A robot grips its cart by a plate 33 mm below the deck; 300 a year, indoors. From the centreline and the robot's axle (y forward), guides touch it along x ±70 at y −105 to ±109 at y 80, and stop its rear edge; it slides in rear end first. A 12.7 mm pawl rises through it between y −57.5 and −21 and holds up to 245 N, and a scanner, 60 mm wide at y 222, ends 11 mm below it and mustn't be struck. M6 screws run up to the deck at (±62, 50) and (±90, 225); brake parts on top have M5 threads at (16, −18), (16, −33), (±16, −97), (−2, 26) and (30, 26), and a 3 mm pin above the plate at (14, 13) is driven in from below, through it. A sheet target is screwed to its front edge at y 257, x ±78. Wear strips lie 10.7 mm below.

The plate is both the wedge that centres the cart and the eye that the pawl grips. I laser-cut it from 9.53 mm 6061, thick enough for M4 threads in its front edge. The pawl's curved face bears only on the window's lower edge, along 12.7 mm, and rubs there at every coupling, so that edge must be checked for wear.

It is 140 mm wide at the rear and 230 mm from y 110 on, so it can enter well off centre and still seat. Its rear lower edge has a 2 mm bevel, which rides up the wear strips if the robot pitches.

The pawl's window is 16 x 48 mm, with 2 mm of play behind the holding face so that the pawl always rises freely. A 64 mm notch from y 190 forward clears the scanner. All the M6 and M5 heads are sunk into the underside, since the robot passes there. A 6 mm hole lets the pin and its punch through.

CAD program (FreeCAD, mm):

```python
"""Cart plate, in the brief's x and y; z is the height above the floor."""

import math
import FreeCAD as App
import Part
from FreeCAD import Vector

PLATE = 9.53
BAR = 19.05
CLEAR = {3: 3.4, 4: 4.5, 5: 5.5, 6: 6.6, 8: 9, 10: 11}
PITCH = {3: 0.5, 4: 0.7, 5: 0.8, 6: 1, 8: 1.25, 10: 1.5, 12: 1.75}
SINK = 2.24  # ISO 10642 head over its thread
WASHER = (12, 6.4, 1.6)
SIDES = (-1, 1)
COUPLING_LASER_Y = 222
PAWL_Y = 40
PAWL_Z = 388
PAWL_R = 105
PAWL_SLOT_W = 15
LATCH_PLAY = 2
TONGUE = ((70, -105), (115, 110), (115, 257))  # half of the cart's plate
TONGUE_Z = 427
TONGUE_SCREWS = [(s * x, y) for s in SIDES for x, y in ((62, 50), (90, 225))]
TONGUE_TOP, TONGUE_NOTCH = TONGUE_Z + PLATE, 32  # clear of the coupling scanner's window
TONGUE_WINDOW, TONGUE_BEVEL = 48, 2
LEVER_Y = -7
LEVER_TAIL = 20
LEVER_PIN_L = 10
LEVER_POST_SCREWS = (11, 26)
LEVER_POST_X = (LEVER_PIN_L + BAR) / 2 + WASHER[2]
CABLE_STOP = (46, 15.875, 31.75)
CABLE_STOP_Y = -97
CABLE_STOP_SCREWS = 16
RELEASE_X = 14
PUNCH_HOLE = 6
RELEASE_Y = LEVER_Y + LEVER_TAIL
RELEASE_BLOCK_Y = RELEASE_Y + (PLATE + CABLE_STOP[1]) / 2 + 0.5
TARGET_SCREW_X = 78
LEVER_POST_HOLES = [(LEVER_POST_X, LEVER_Y - y) for y in LEVER_POST_SCREWS]
CABLE_STOP_HOLES, RELEASE_BLOCK_HOLES = ([(x + s * CABLE_STOP_SCREWS, y) for s in SIDES] for x, y in ((0, CABLE_STOP_Y), (RELEASE_X, RELEASE_BLOCK_Y)))
Y = Vector(0, 1, 0)
Z = Vector(0, 0, 1)
FAR = 600


def sin(a):
    return math.sin(math.radians(a))


def tan(a):
    return math.tan(math.radians(a))


def on(points, z):
    return [Vector(x, y, z) for x, y in points]


def both(half):
    """A right half, and its mirror image run backward."""
    return [*half, *[(-x, y) for x, y in half[::-1] if x]]


def outline(points, radii):
    """A flat shape with rounded corners."""
    knees = []
    for k, (p, r) in enumerate(zip(points, radii)):
        a = (points[k - 1] - p).normalize()
        b = (points[(k + 1) % len(points)] - p).normalize()
        half = math.degrees(a.getAngle(b)) / 2
        middle = p + (a + b).normalize() * (r / sin(half) - r)
        knees.append((p + a * (r / tan(half)), middle, p + b * (r / tan(half))))
    edges = []
    for k, (start, middle, end) in enumerate(knees):
        edges.append(Part.Arc(start, middle, end).toShape())
        edges.append(Part.makeLine(end, knees[(k + 1) % len(knees)][0]))
    return Part.Face(Part.Wire(edges))


def window(width, length, radius, y):
    """A rounded rectangle astride the middle, from y onward."""
    x = width / 2
    corners = [(-x, y), (x, y), (x, y + length), (-x, y + length)]
    return outline(on(corners, TONGUE_Z), [radius] * 4)


def hole(d, depth, places, way):
    """Cutters that start at places and run along way."""
    return [Part.makeCylinder(d / 2, depth, p, way) for p in places]


def drilled(d, depth, places, way):
    """A blind hole that ends in the drill's point."""
    points = [Part.makeCone(d / 2, 0, d / 2 / tan(59), p + way * depth, way) for p in places]
    return hole(d, depth, places, way) + points


def tapped(m, depth, places, way, pitches=2):
    """A blind thread, with the tap drill running on past it."""
    return hole(m, depth, places, way) + drilled(round(m - PITCH[m], 1), depth + pitches * PITCH[m], places, way)


def sunk(m, depth, places, way):
    """Clearance hole with the countersink of an ISO 10642 head."""
    rim = round(SINK * m + 0.05, 1) / 2
    return hole(CLEAR[m], depth, places, way) + [Part.makeCone(rim, 0, rim, p, way) for p in places]


catch = PAWL_Y - math.sqrt(PAWL_R**2 - (TONGUE_Z - PAWL_Z) ** 2) - LATCH_PLAY
plate = outline(on(both(TONGUE), TONGUE_Z), [6, 40, 3, 3, 40, 6]).extrude(Z * PLATE)
plate = plate.cut(window(PAWL_SLOT_W + 1, TONGUE_WINDOW, 1, catch).extrude(Z * PLATE))
plate = plate.cut(window(2 * TONGUE_NOTCH, FAR, 25, COUPLING_LASER_Y - TONGUE_NOTCH).extrude(Z * PLATE))

# rides up the skids' ramps
x, y, b = TONGUE[1][0], TONGUE[0][1] + TONGUE_BEVEL, TONGUE_BEVEL
wedge = Part.makePolygon([
    Vector(-x, y + b, TONGUE_Z - b),
    Vector(-x, y - 2 * b, TONGUE_Z + 2 * b),
    Vector(-x, y - 2 * b, TONGUE_Z - b),
    Vector(-x, y + b, TONGUE_Z - b),
])
plate = plate.cut(Part.Face(wedge).extrude(Vector(2 * x, 0, 0)))

holes = hole(PUNCH_HOLE, PLATE, [Vector(RELEASE_X, RELEASE_Y, TONGUE_TOP)], -Z)  # for the release cam's pin
holes += sunk(6, PLATE, on(TONGUE_SCREWS, TONGUE_Z), Z)
holes += sunk(5, PLATE, on(LEVER_POST_HOLES + CABLE_STOP_HOLES + RELEASE_BLOCK_HOLES, TONGUE_Z), Z)
holes += tapped(4, 9, [Vector(s * TARGET_SCREW_X, TONGUE[2][1], TONGUE_Z + PLATE / 2) for s in SIDES], -Y)
for cutter in holes:
    plate = plate.cut(cutter)

result = plate.removeSplitter()
Part.show(result)
```
